In a folding robot toy this slider opens the right arm. Measure outward from the centre line, and forward and up from the chest pivot. It slides 14.3 fore and aft on a floor 12 below the pivot, between rails 21.85 and 35.65 out. A 5 mm post, 28.5 out and 35 ahead, stands 3.4 above the floor and takes a screw and washer. A 3 mm cross pin on a 10 mm radius, with its tip 25.9 out, drives it, from 7.1 ahead and 7.1 up, over the top, to 7.2 behind. It must turn a 10 mm crank whose 3 mm peg starts 32.9 out and 25.1 ahead, and reaches down to 6.6 below the pivot. A spring pulls it forward with 6 N shut and 11 N open, and needs 0.7 of free travel to draw it on past the pin, until the arm lies on its stop; the crank adds up to 4 N. It runs dry, and 100,000 are made a year. The left slider is its mirror image and, when open, must let the chest pin's 5 mm head pass in at the pivot.

Two pins cross this slider at right angles, so it needs two slots. I mould it in acetal, which slides dry on the floor and on steel, with every feature open upward so that the mould needs no slides.

The body is 3 mm thick and 13.5 wide, with 0.15 of play to each rail. A slot 5.3 wide lets it travel past the post under the washer.

An upright fork takes the cross pin. Its slot is 3.7 wide, which leaves 0.7 free ahead of the pin, and tall enough for the pin's rise over the top. The rear tine does the pushing: 15 N × 5 mm / 3.3 mm³ = 23 MPa at its root.

The free travel is on the wrong side, so that need is missed. With the arm shut, the spring can draw the slider on by only 0.02 before the rear tine meets the pin, and play in the linkage can keep the arm off its stop. The cross pin must go out to a 10.5 mm radius, which starts it 0.35 further ahead, and the rear tine must stand 0.35 further back. That leaves 0.7 behind the pin, and the slider keeps its travel: 14.3 × 1.05 − 0.7 = 14.3.

A raised block has a crosswise slot 3.1 wide for the crank's peg, which moves sideways as it swings. The spring hooks on a horn 2.2 mm thick ahead of the fork.

CAD program (build123d, mm):

```python
"""Push rod right, drawn where it lies with the arm shut: x to the left, y to the tail, z up, origin on the floor under the rear axle.
The chest pivot is at y = -192, z = 49. The rod is built on the left and mirrored to the right."""

import cmath
import math
from build123d import *

PIN = 3
PIN_HEAD = 5
BACK_PIVOT, CHEST_PIVOT, TORSO_PIVOT, FOOT_PIVOT = (-14, 69), (-192, 49), (-256, 22), (-80, 39)  # the four-bar of base, back, chest and legs
LIFT = 87  # from the car form to the robot form
CRANK, CRANK_START = 10, 135  # the cross pin on the back link, seen from the chest pivot
DRIVE_LINK_AT = (40, -210)
FRAME_TOP = 37
ROD_POST = (28.5, -227)
ROD_X = (22, 35.5)
ROD_TOP = 40.2
OVERTRAVEL = 0.7  # free travel, drawn ahead of the crank pin; the spring needs it behind the pin, to draw the rod on until the arm lies on its stop
ROD_HORN = (23.8, -212, 51.5)
HORN_D = 2.2
CRANK_Z = (46.05, 48.5)
LEG_LENGTH = math.dist(FOOT_PIVOT, TORSO_PIVOT)


def outline(points, plane=Plane.XY):
    """A closed wire through (u, v) corners; a third number rounds that corner."""
    spots, corners = [Vector(p[0], p[1]) for p in points], []
    for k, p in enumerate(points):
        here, back, on = spots[k], (spots[k - 1] - spots[k]).normalized(), (spots[(k + 1) % len(spots)] - spots[k]).normalized()
        half, r = math.radians(back.get_angle(on)) / 2, p[2] if len(p) > 2 else 0
        corners.append([here + back * (r / math.tan(half)), here + (back + on).normalized() * (r / math.sin(half) - r), here + on * (r / math.tan(half))] if r else [here])
    corners, edges = [[plane.from_local_coords(v) for v in c] for c in corners], []
    for c, following in zip(corners, corners[1:] + corners[:1]):
        if len(c) > 1:
            edges.append(Edge.make_three_point_arc(*c))
        edges.append(Edge.make_line(c[-1], following[0]))
    return Wire(edges)


def inset(points, by):
    """The same corners, with every side moved inward."""
    spots = [complex(p[0], p[1]) for p in points]
    way = math.copysign(1, sum((a.conjugate() * b).imag for a, b in zip(spots, spots[1:] + spots[:1])))
    moved = []
    for k, p in enumerate(points):
        a, b = spots[k] - spots[k - 1], spots[(k + 1) % len(spots)] - spots[k]
        a, b = a / abs(a), b / abs(b)
        spot = spots[k] + 1j * way * by * (a + b) / (1 + (a.conjugate() * b).real)
        radius = [max(p[2] - by * math.copysign(1, way * (a.conjugate() * b).imag), 0.2)] if len(p) > 2 else []
        moved.append((spot.real, spot.imag, *radius))
    return moved


def oblong(u0, u1, v0, v1, r=0):
    return [(u, v, r) if r else (u, v) for u, v in ((u0, v0), (u1, v0), (u1, v1), (u0, v1))]


def polar(centre, r, angle):
    return (centre[0] + r * math.cos(math.radians(angle)), centre[1] + r * math.sin(math.radians(angle)))


ACROSS, ALONG = Plane.YZ, Plane((0, 0, 0), x_dir=(1, 0, 0), z_dir=(0, -1, 0))  # (y, z) along x; (x, z) along -y


def sketch(points, at=0, plane=Plane.XY):
    return Face(outline(points, plane.offset(at)))


def prism(points, start, end, draft=0, plane=Plane.XY):
    """An outline drawn out from start to end; with draft it narrows toward the end."""
    if not draft:
        return Solid.extrude(sketch(points, start, plane), plane.z_dir * (end - start))
    narrow = inset(points, abs(end - start) * math.tan(math.radians(draft)))
    return Solid.make_loft([outline(points, plane.offset(start)), outline(narrow, plane.offset(end))], ruled=True)


def post(at, d, start, end, draft=0, plane=Plane.XY):
    """A round boss, peg or hole, d across at its start."""
    foot = Plane(plane.from_local_coords((at[0], at[1], start)), x_dir=plane.x_dir, z_dir=plane.z_dir * math.copysign(1, end - start))
    length = abs(end - start)
    return Solid.make_cone(d / 2, d / 2 - length * math.tan(math.radians(draft)), length, foot) if draft else Solid.make_cylinder(d / 2, length, foot)


def fin(side_view, x0, x1, root, tip):
    """An upright plate with a side profile; its faces lean in from the height of its root to that of its tip."""
    lean = abs(tip - root) * math.tan(math.radians(0.6)) * math.copysign(1, x1 - x0)
    beyond = (tip - root) * 0.1
    wedge = prism([(x0 - lean / 10, root - beyond), (x1 + lean / 10, root - beyond), (x1 - lean * 1.1, tip + beyond), (x0 + lean * 1.1, tip + beyond)], -400, 400, plane=ALONG)
    return common(prism(side_view, min(x0, x1) - 1, max(x0, x1) + 1, plane=ACROSS), wedge)


def common(shape, *others):
    for other in others:
        shape = Compound([solid for part in ShapeList([shape]).solids() for solid in (part.intersect(other) or ShapeList()).solids()])
    return shape


def four_bar(lift):
    """With the back raised by lift: where the chest pin is, the chest's pitch and the slope of the legs."""
    back, chest, torso, foot = (complex(*p) for p in (BACK_PIVOT, CHEST_PIVOT, TORSO_PIVOT, FOOT_PIVOT))
    top = back + (chest - back) * cmath.rect(1, -math.radians(lift))
    coupler, span = abs(torso - chest), abs(foot - top)
    neck = top + (foot - top) / span * cmath.rect(coupler, -math.acos((coupler**2 + span**2 - LEG_LENGTH**2) / (2 * coupler * span)))
    return (top.real, top.imag), math.degrees(cmath.phase((neck - top) / (torso - chest))), math.degrees(cmath.phase(neck - foot)) % 360


TOP, PITCH, LEG_SLOPE = four_bar(LIFT)
OPENING = LIFT + PITCH  # between back and chest, and at each shoulder
CRANK_AT = polar(CHEST_PIVOT, CRANK, CRANK_START)
ROD_TRAVEL = polar(CHEST_PIVOT, CRANK, CRANK_START - OPENING)[0] - CRANK_AT[0]
SHOULDER_CRANK = polar(DRIVE_LINK_AT, CRANK, CRANK_START + 90)
side = -1

# The crank pin pushes its rear tine, a spring draws it forward, and its slot holds the shoulder crank's peg close under the crank
(x0, x1), (px, py), (hx, hy, hz), y, slot, foot = ROD_X, ROD_POST, ROD_HORN, CRANK_AT[0], SHOULDER_CRANK[1], FRAME_TOP + 0.1
front, rear, inner = y - PIN / 2 - OVERTRAVEL, y + PIN / 2 + 0.02, DRIVE_LINK_AT[0] - CRANK - 1.8
notch = CHEST_PIVOT[1] - PIN_HEAD / 2 - 0.4  # on the left slider, this one's mirror image, the chest pin goes in between horn and fork
fork = [(hy - 4, foot + 1), (hy - 1.4, hz - 3), (hy + 1.8, hz - 3), (hy + 2.2, notch), (front - 2.2, notch), (front - 2, 60.2), (front - 0.06, 60.2), (front, 54), (rear, 54), (rear + 0.06, 60.2), (y + 3.8, 60.2), (y + 4.6, foot + 1)]
with BuildPart() as part:
    add(prism([(x0, py - ROD_TRAVEL - 5), (x1, py - ROD_TRAVEL - 5), (x1, y - 10), (x0 + 5, y + 4.7), (x0, y + 4.7)], foot, ROD_TOP - 0.1))
    add([fin(fork, x0 + 0.1, x0 + 3.6, foot, 61), post((hx, hy), HORN_D + 0.1, hz - 3.5, hz + 3, 0.6)])
    add(prism(oblong(inner - 2, x1 - 0.1, slot - 4, slot + 4), foot + 1, CRANK_Z[0] - 0.3, 0.6))
    add(prism(oblong(px - 2.65, px + 2.65, py - ROD_TRAVEL - 2.7, py + 2.7 + OVERTRAVEL, 2.5), 30, 45), mode=Mode.SUBTRACT)
    add(prism(oblong(inner, x1 + 2, slot - 1.55, slot + 1.55), ROD_TOP - 0.1, 48, -0.55), mode=Mode.SUBTRACT)
    if side < 0:
        mirror(about=Plane.YZ, mode=Mode.REPLACE)

result = part.part
```
